- Dry bearing between a hardened 14 mm steel ball and an aluminium cup on a robot's rod.
- Datum: the ball's centre, with the cup's opening facing up.
- The cup is a half sphere of 15.875 mm that runs on straight for 2 mm above the centre. A 5 mm hole goes through its back, which is a 20 mm sphere about the same centre, so the hole's outer edge is 9.68 mm below the centre.
- A spring holds cup and ball together with 80 N. The rod's load acts square to the opening, up to 1,210 N, and must not lift the cup off.
- Swings up to 40° at every pick, 100 picks a minute, without grease.
- Must stay in the cup while the rod is off, and be changed without special tools.
- 1,800 a year.

The bearing runs dry on steel, so I choose acetal. At 1,800 a year, all alike, a small mould is worth having, and it repeats the round seat better than turning would.

The inside is 14.06 mm for the 14 mm ball, and the wall is 0.9 mm. A plain half sphere would let a load across the opening ride up the edge and lift the cup. So the lip runs on straight for 2 mm past the ball's middle, where it bears square to the load. It still lets the ball out upwards, because nothing closes over it. The ball curves away from the lip above its middle, so at best its lower half bears: π × 7² / 2 = 77 mm², which gives 1,210 N / 77 mm² = 16 MPa. But pressure spread evenly over that half would also push the ball out with 1,210 N, against the spring's 80 N. So at full load the ball rises until its middle stands in the straight lip, and bears there on a narrow band. To stay within the 65 MPa or so at which acetal yields, the band must be 1,210 N / (65 MPa × 14 mm) = 1.3 mm high, and for that the wall has to give about 0.03 mm. That leaves no sure margin, so a few turned liners must take the full load and the swings, and be measured for set and wear, before the mould is cut.

A 5.09 mm pip presses into the cup's 5 mm hole and keeps the liner there when the rod is off. It ends just inside the hole's outer edge, by 0.08 mm, where a punch can push it out. A 2.4 mm vent runs through it. The mould parts at the rim, and the gate sits on the pip's end, away from the running face.

The model, in CadQuery:

```python
"""Liner. Opens to +z. Its lip runs on straight past the ball's equator, so that a load along the rod can't wedge it off.
Its pip is pressed into the back of the socket, where a punch can push it out."""

from math import sqrt
import cadquery as cq

BALL_D = 14
HEAD_D = 20
CUP_D = 15.875
MOUTH = 2
PIP_D = 5

outer, inner, pip, vent = CUP_D / 2 - 0.02, BALL_D / 2 + 0.03, PIP_D / 2 + 0.045, 1.2
liner = (
    cq.Workplane("XZ")
    .moveTo(outer, 0)
    .threePointArc((outer * sqrt(0.5), -outer * sqrt(0.5)), (pip, -sqrt(outer ** 2 - pip ** 2)))
    .lineTo(pip, 0.8 - HEAD_D / 2)
    .lineTo(pip - 0.4, 0.4 - HEAD_D / 2)
    .lineTo(vent, 0.4 - HEAD_D / 2)
    .lineTo(vent, -sqrt(inner ** 2 - vent ** 2))
    .threePointArc((inner * sqrt(0.5), -inner * sqrt(0.5)), (inner, 0))
    .lineTo(inner, MOUTH - 0.3)
    .lineTo(inner + 0.2, MOUTH)
    .lineTo(outer, MOUTH)
    .close()
    .revolve(360, (0, 0, 0), (0, 1, 0))
)

result = liner
```
